- Job: one half of the bracket that carries the hand lever of a latch clamp. A mirrored half is joined to it back to back.
- Datum: the pivot axis, where it crosses the joint plane.
- Pivot: an 11.75 mm hardened bush turns in both halves.
- Mounting face: 26 mm below the pivot, fixed with M8 screws, two per half.
- Stop: a 15.75 mm cross pin, swinging on a 45 mm radius, must come to rest behind the pivot, 3° below level.
- Room: lever cheeks lie against both sides of the bracket at the pivot. The foot may reach 35 mm from the joint plane.
- Load: 4.85 kN forward at the pivot on this half.
- Damp stores, open trucks.
- 100,000 a year.

The half has to join a flat foot to an upright web, so it is an L-section in 4 mm S355 strip from a progressive die. The fold has a 4 mm inside radius. The 12 mm pivot hole gives the bush 0.25 mm of play, and the ear round it has a 12 mm radius, which leaves 6 mm of steel. Bearing pressure is 4,850 / (11.75 × 4) = 103 MPa.

Behind the ear the web drops to a shoulder 16.9 mm above the mounting face. Its rounded corner catches the cross pin at 3°, so the stop comes free with the blank.

The foot is 30 mm wide and 56 mm long. Its 8.5 mm holes sit 21 mm from the joint plane, clear of the fold. Tipping puts 4,850 × 26 / 47 = 2.7 kN on the rear screw. This sets the strip's thickness. With the screw clamping the foot flat 13 mm from the fold, it bends there with 2,700 × 13 / 2 = 17,550 N·mm. Over half the foot's length, 28 mm, that is 17,550 / (28 × 4² / 6) = 235 MPa against the strip's 355. A 3 mm strip with a 3 mm inside radius would see (2,700 × 15 / 2) / (28 × 3² / 6) = 482 MPa, and is estimated to yield locally at the fold at about three quarters of the load. The thicker webs need the bush and the rivet through it 2 mm longer than 3 mm webs would, and each lever cheek 1 mm further out at the pivot. This is asked of the designers of those parts. Zinc plating follows welding.

The part in OpenSCAD (millimetres):

```openscad
// Right base. The origin is in the joint plane, on the mounting face at mid-length; the pivot is at y = -14, z = 26, and forward is -y.

$fn = 96;
EPS = 0.01;

OVERTRAVEL = 3;  // of the shut handle, past dead centre
SHEET = 4;  // at 3 the foot would yield at the fold
FOLD_R = 4;  // no tighter than the strip is thick
MOUNT_HOLE = 8.5;  // for M8 screws
PLAY = 0.25;  // off each shaft that turns in punched holes
BASE_L = 56;
FOOT_W = 30;
FOOT_R = 4;
HOLE_X = 21;
HOLE_Y = 19;
PIVOT_Y = -14;
PIVOT_Z = 26;
EAR_R = 12;
EAR_FRONT = 6;  // slope, from upright
EAR_BACK = 43;  // slope, from level
SHOULDER_R = 1.5;  // its corner is the stop for the cross pin
BUSH_HOLE = 12;
CRANK = 45;
PIN_HOLE = 16;
PIN_D = PIN_HOLE - PLAY;
OVERHANG = PIVOT_Y + CRANK * cos(OVERTRAVEL) - BASE_L / 2 + SHOULDER_R;
SHOULDER_Z = PIVOT_Z - CRANK * sin(OVERTRAVEL)
    - sqrt(pow(PIN_D / 2 + SHOULDER_R, 2) - pow(OVERHANG, 2)) + SHOULDER_R;
top = PIVOT_Z + 2 * EAR_R;

// The base's web in y and z: a low shoulder behind, and two slopes that touch the ear.
function web_corners(bottom) =
    let (
        reach = EAR_R / cos(EAR_FRONT - EAR_BACK),
        peak_y = PIVOT_Y + (sin(EAR_FRONT) - cos(EAR_BACK)) * reach,
        peak_z = PIVOT_Z + (sin(EAR_BACK) + cos(EAR_FRONT)) * reach
    )
    [
        [BASE_L / 2, bottom, 0],
        [BASE_L / 2, SHOULDER_Z, SHOULDER_R],
        [peak_y + (peak_z - SHOULDER_Z) / tan(EAR_BACK), SHOULDER_Z, SHOULDER_R],
        [peak_y, peak_z, EAR_R],
        [-BASE_L / 2, peak_z - (peak_y + BASE_L / 2) / tan(EAR_FRONT), 0],
        [-BASE_L / 2, bottom, 0]
    ];

function xy(corner) = [corner[0], corner[1]];
function unit(v) = v / norm(v);

// Points of the arc that rounds corner p, between its neighbours a and b.
function corner_arc(a, p, b, r) =
    let (
        u = unit(a - p),
        v = unit(b - p),
        half = acos(u * v) / 2,
        centre = p + unit(u + v) * r / sin(half),
        start = p + u * r / tan(half) - centre,
        from = atan2(start[1], start[0]),
        sweep = (cross(u, v) < 0 ? 1 : -1) * (180 - 2 * half),
        steps = ceil($fn * abs(sweep) / 360)
    )
    [for (i = [0:steps]) centre + r * [cos(from + sweep * i / steps), sin(from + sweep * i / steps)]];

// Polygon from corners [x, y, radius]; a radius of 0 leaves the corner sharp.
module rounded_polygon(corners) {
    n = len(corners);
    polygon([
        for (i = [0:n - 1])
            let (p = xy(corners[i]), r = corners[i][2])
            each r == 0
                ? [p]
                : corner_arc(xy(corners[(i + n - 1) % n]), p, xy(corners[(i + 1) % n]), r)
    ]);
}

// The folded strip
module base() {
    rotate([90, 0, 0])
        linear_extrude(BASE_L, center = true)
            rounded_polygon([
                [0, 0, FOLD_R + SHEET],
                [FOOT_W, 0, 0],
                [FOOT_W, SHEET, 0],
                [SHEET, SHEET, FOLD_R],
                [SHEET, top, 0],
                [0, top, 0]
            ]);
}

// Side outline, with the bush hole
module web() {
    translate([-EPS, 0, 0])
        rotate([90, 0, 90])
            linear_extrude(FOOT_W + 2 * EPS)
                difference() {
                    rounded_polygon(web_corners(-EPS));
                    translate([PIVOT_Y, PIVOT_Z])
                        circle(d = BUSH_HOLE);
                }
}

// Plan outline, with the foot's rounded corners
module foot_outline() {
    translate([0, 0, -EPS])
        linear_extrude(top + 2 * EPS)
            rounded_polygon([
                [-EPS, -BASE_L / 2, 0],
                [FOOT_W, -BASE_L / 2, FOOT_R],
                [FOOT_W, BASE_L / 2, FOOT_R],
                [-EPS, BASE_L / 2, 0]
            ]);
}

module mount_holes() {
    for (y = [HOLE_Y, -HOLE_Y])
        translate([HOLE_X, y, -EPS])
            cylinder(d = MOUNT_HOLE, h = SHEET + 2 * EPS);
}

difference() {
    intersection() {
        base();
        web();
        foot_outline();
    }
    mount_holes();
}
```
